A toggle latch on a charcoal grill needs a fixed part that carries its lever, six to a grill and so 120,000 a year. From the lever's pin, 2.5 mm thick with its axis 7 mm off the wall, two 3 mm rivets lie 3.5 and 14 mm below. The lever is a channel, 13 mm wide inside, whose back lies 6.5 mm from the pin's axis and starts 3.5 mm below it; shut, it leans 12° in toward the wall. It turns from shut to just past 90°, and this part has to stop it at both ends. The pin is pulled upward with up to 120 N. Heat, grease and rain are normal.

I fold it from 1.2 mm stainless 304 in a progressive die: a plate for the rivets, and two ears for the pin. The pull of 120 N presses on two ears with 120/(2 × 1.2 × 2.5) = 20 MPa, so thin sheet is enough.

The ears are 12.6 mm apart over their outsides, which leaves the lever 0.2 mm on each side. They reach 6.5 mm above the pin. The lever's back starts 3.5 mm below the pin, so as it swings out, that end of it lands on the tips of the ears, a little past 90° from shut. Shut, the lever rests on the base below the ears.

The plate is 18 mm wide, wider than the ears, to steady the latch sideways. A notch on each side, between plate and ears, lets the folds end cleanly. The pin holes are 2.7 mm, which leaves play for punched holes, and the folds have an inside radius of one thickness.

The model, in OpenSCAD:

```openscad
// Latch base: x across, y up the wall from the pin's axis, z out from the wall.

$fn = 96;

LATCH_T = 1.2;
PIN_HOLE = 2.7;
PIN_H = 7;
EAR_R = 4.5;
EAR_CORNER = 4;
RIVET_HOLE = 3.1;
RIVETS = [-3.5, -14];
BASE_W = 18;
BASE_END = -19;
BASE_CORNER = 2;
EARS_W = 12.6;
RELIEF = 2;
EAR_TOP = 6.5;
EAR_TIP = 0.6;

eps = 0.01;

// A block just longer and higher than the ears, from z up, with its lower long edges rounded.
module block(width, z, radius) {
    translate([0, EAR_TOP + eps, 0])
        rotate([90, 0, 0])
            linear_extrude(EAR_R + EAR_TOP + 2 * eps)
                hull() {
                    for (side = [-1, 1])
                        translate([side * (width / 2 - radius), z + radius])
                            circle(radius);
                    translate([-width / 2, PIN_H + EAR_R])
                        square([width, eps]);
                }
}

// The ears' outline from the side, with its upper corners rounded.
module ear_outline() {
    hull() {
        translate([-EAR_R, -eps])
            square([EAR_R + EAR_TOP, eps]);
        translate([-EAR_R + EAR_CORNER, PIN_H + EAR_R - EAR_CORNER])
            circle(EAR_CORNER);
        translate([EAR_TOP - EAR_TIP, PIN_H + EAR_R - EAR_TIP])
            circle(EAR_TIP);
    }
}

// the folded U, the outside of its floor on z = 0
module ears() {
    difference() {
        intersection() {
            block(EARS_W, 0, 2 * LATCH_T);
            rotate([90, 0, 90])
                linear_extrude(EARS_W + 2 * eps, center = true)
                    ear_outline();
        }
        block(EARS_W - 2 * LATCH_T, LATCH_T, LATCH_T);
    }
}

module plate() {
    linear_extrude(LATCH_T)
        offset(r = BASE_CORNER)
            offset(delta = -BASE_CORNER)
                translate([-BASE_W / 2, BASE_END])
                    square([BASE_W, -EAR_R - RELIEF - BASE_END]);
}

module neck() {
    width = EARS_W - 4 * LATCH_T;
    translate([-width / 2, -EAR_R - RELIEF - eps, 0])
        cube([width, 2 * RELIEF + eps, LATCH_T]);
}

module rivet_holes() {
    for (y = RIVETS)
        translate([0, y, 0])
            cylinder(h = 4 * LATCH_T, d = RIVET_HOLE, center = true);
}

module pin_hole() {
    translate([0, 0, PIN_H])
        rotate([90, 0, 90])
            cylinder(h = 2 * EARS_W, d = PIN_HOLE, center = true);
}

difference() {
    union() {
        ears();
        plate();
        neck();
    }
    rivet_holes();
    pin_hole();
}
```
